- Keeps walls and floors away from the four propellers of a 14 g indoor quadcopter. Heights are from the shoulders that it sits on; the origin is the aircraft's centre.
- Seats: four round collars at (±16, ±16), 7.6 mm across, 2.1 mm high. Each has two windows, 1.2 mm wide and 0.95 mm high, at ±122° from the outward diagonal.
- On the inward side of each collar, an arm 3.4 mm wide stands 0.5 mm above the shoulder.
- Propellers: 29.6 mm across, on the collars' axes. Blades sweep heights 3.6 to 5.3 mm; hub tips reach 6.2 mm.
- Room: 80 x 80 mm overall.
- Load: bumps against walls, and falls of 1.5 m (0.21 J), also upside down, when the hubs must stay off the floor.
- The customer fits and removes it by hand, with the propellers off.
- Dry rooms; 200,000 a year.

It has to bend in a bump and spring back, and its rings must open over the collars. PA6 does both, and one moulding covers all four rotors.

- **Hoop:** four open lobes of 18.7 mm radius run into each other, 70.1 mm overall. The section is an ellipse, 0.9 wide and 1.3 high.
- **Tilt:** a flat hoop would top out at 5.75 mm, below the hubs at 6.2 mm. Each lobe rises by 9 degrees to 8.7 mm at its corner, so the overturned aircraft stands on the hoop.
- **Struts:** two per lobe run level under the blades, then turn up outside them. They clear the tips by about 2 mm.
- **Rings:** a 7.4 mm bore springs onto the 7.6 mm collar. A 66-degree gap straddles the arm. Two teeth, 0.35 mm proud, click into the windows, and their 45-degree slopes let a fingernail lift the ring off.

The model, in FreeCAD:

```python
"""Guard."""

import math
import FreeCAD as App
import Part
from FreeCAD import Vector

HALF = 16  # motor axes from the centre, in x and in y
ARM = HALF * math.sqrt(2)
DIAGONALS = (-45, 225, 135, 45)  # front left, front right, rear right, rear left
COLLAR_R = 3.8
CATCH_ANGLE = 122
CATCH_H = 0.95
RING_R, RING_H, RING_GAP, RING_END_R = 4.7, 1.9, 66, 0.5
RING_BORE_R = COLLAR_R - 0.1  # sprung on the collar
TOOTH_W, TOOTH_OUT = 0.9, 0.35  # in the collar's windows, sloped 45 degrees above and below
TOOTH_Z = CATCH_H - TOOTH_OUT - 0.1
HOOP_R, HOOP_W, HOOP_H = 18.7, 0.9, 1.3
HOOP_Z, HOOP_TILT, HOOP_SPAN = 5.1, 9, 100.5  # each lobe tilts up to its corner, and runs so far to either side
STRUT = [(4.2, RING_H / 2), (15.7, RING_H / 2), (17.7, 4.1), (18.0, 7.9)]  # radius, height
STRUT_W, STRUT_T, STRUT_BEND_R, STRUT_ANGLE = 1.25, 1.0, 0.8, 28.5
FLARE = [(17.9, 6.1, 0.6, 0.9), (18.35, 7.6, 0.8, 2.6)]  # a strut blends into the hoop: radius, height, thickness, width

ORIGIN = Vector(0, 0, 0)
Y_AXIS = Vector(0, 1, 0)
Z_AXIS = Vector(0, 0, 1)


def polar(r, angle):
    return r * math.cos(math.radians(angle)), r * math.sin(math.radians(angle))


def pods():
    """The four motor axes, each with its x pointing outward."""
    return [App.Placement(Vector(*polar(ARM, a), 0), App.Rotation(Z_AXIS, a)) for a in DIAGONALS]


def lobe_plane(diagonal):
    """The tilted plane of one lobe of the hoop, about its motor axis."""
    tilt = App.Rotation(Z_AXIS, diagonal) * App.Rotation(Y_AXIS, -HOOP_TILT)
    return App.Placement(Vector(*polar(ARM, diagonal), HOOP_Z), tilt)


def ellipse(major, minor, centre):
    """An ellipse through the ends of its major and minor axes."""
    return Part.Wire([Part.Ellipse(major, minor, centre).toShape()])


def tangent_arc(start, end, tangent):
    """An arc that leaves its start along a tangent."""
    chord = end - start
    along = Vector(chord).normalize()
    bulge = (tangent - along * tangent.dot(along)).normalize()
    height = chord.Length / 2 * math.tan(tangent.getAngle(chord) / 2)
    return Part.Arc(start, (start + end) * 0.5 + bulge * height, end).toShape()


def bend(before, corner, after, radius):
    """The start, middle and end of the arc that rounds a corner."""
    back = (before - corner).normalize()
    onward = (after - corner).normalize()
    half = back.getAngle(onward) / 2
    reach = radius / math.tan(half)
    middle = corner + (back + onward).normalize() * (radius / math.sin(half) - radius)
    return corner + back * reach, middle, corner + onward * reach


def strut():
    points = [Vector(r, 0, z) for r, z in STRUT]
    path = []
    start = points[0]
    for before, corner, after in zip(points, points[1:], points[2:]):
        arc = bend(before, corner, after, STRUT_BEND_R)
        path.append(Part.LineSegment(start, arc[0]).toShape())
        path.append(Part.Arc(*arc).toShape())
        start = arc[2]
    path.append(Part.LineSegment(start, points[-1]).toShape())

    foot = points[0]
    profile = ellipse(foot - Vector(0, STRUT_W / 2, 0), foot - Vector(0, 0, STRUT_T / 2), foot)
    piece = Part.Wire(path).makePipeShell([profile], True, False)

    sections = []
    for radius, z, thick, width in FLARE:
        sections.append(ellipse(Vector(radius, width / 2, z), Vector(radius - thick / 2, 0, z), Vector(radius, 0, z)))
    return piece.fuse(Part.makeLoft(sections, True, False))


def clip_ring():
    """The open ring that grips a collar and clicks into its windows; a fingernail under it lifts it off."""
    ends, tip = 180 - RING_GAP / 2, RING_BORE_R - TOOTH_OUT
    profile = [(RING_BORE_R + 0.3, 0), (RING_R, 0), (RING_R - 0.05, RING_H), (RING_BORE_R, RING_H), (RING_BORE_R, 0.35)]
    points = [Vector(x, 0, z) for x, z in profile]
    low = bend(*points[0:3], 0.25)
    high = bend(*points[1:4], 0.25)
    edges = [Part.LineSegment(points[0], low[0]).toShape(),
             Part.Arc(*low).toShape(),
             Part.LineSegment(low[2], high[0]).toShape(),
             Part.Arc(*high).toShape()]
    edges += Part.makePolygon([high[2], points[3], points[4], points[0]]).Edges
    face = Part.Face(Part.Wire(edges))
    ring = face.rotated(ORIGIN, Z_AXIS, -ends).revolve(ORIGIN, Z_AXIS, 2 * ends)

    for side in (-1, 1):
        length = RING_R + 1
        end = Part.makeBox(length, 2 * RING_END_R, 2 * RING_H, Vector(0, -RING_END_R, -RING_H / 2))
        rounded = Part.makeBox(length, 2 * RING_H, RING_H + 0.04, Vector(0, -side * (RING_H + 0.02) - RING_H, -0.02))
        rounded = rounded.makeFillet(RING_END_R + 0.1, [e for e in rounded.Edges if e.BoundBox.XLength > length - 0.01])
        ring = ring.cut(end.cut(rounded).rotated(ORIGIN, Z_AXIS, side * ends))

    profile = [(COLLAR_R + 0.05, 0), (COLLAR_R + 0.3, 0), (COLLAR_R + 0.3, CATCH_H), (RING_BORE_R, CATCH_H),
               (tip, CATCH_H - TOOTH_OUT), (tip, TOOTH_Z)]
    face = Part.Face(Part.makePolygon([Vector(x, -TOOTH_W / 2, z) for x, z in profile + profile[:1]]))
    tooth = face.extrude(Vector(0, TOOTH_W, 0))
    teeth = [tooth.rotated(ORIGIN, Z_AXIS, side * CATCH_ANGLE) for side in (-1, 1)]
    return ring.multiFuse(teeth).removeSplitter()


def make_guard():
    lobes = [[lobe_plane(d).multVec(Vector(*polar(HOOP_R, a), 0)) for a in (-HOOP_SPAN, 0, HOOP_SPAN)] for d in range(45, 360, 90)]
    path = []
    for lobe, following in zip(lobes, lobes[1:] + lobes[:1]):
        arc = Part.Arc(*lobe).toShape()
        path += [arc, tangent_arc(lobe[-1], following[0], arc.tangentAt(arc.LastParameter))]

    plane = lobe_plane(45)
    profile = ellipse(plane.multVec(Vector(*polar(HOOP_R, -HOOP_SPAN), HOOP_H / 2)),
                      plane.multVec(Vector(*polar(HOOP_R + HOOP_W / 2, -HOOP_SPAN), 0)),
                      lobes[0][0])
    hoop = Part.Wire(path).makePipeShell([profile], True, False)

    ring, piece = clip_ring(), strut()
    parts = []
    for pod in pods():
        parts.append(ring.transformed(pod.toMatrix()))
        for side in (-1, 1):
            parts.append(piece.rotated(ORIGIN, Z_AXIS, side * STRUT_ANGLE).transformed(pod.toMatrix()))
    return hoop.multiFuse(parts)


result = make_guard()
Part.show(result)
```
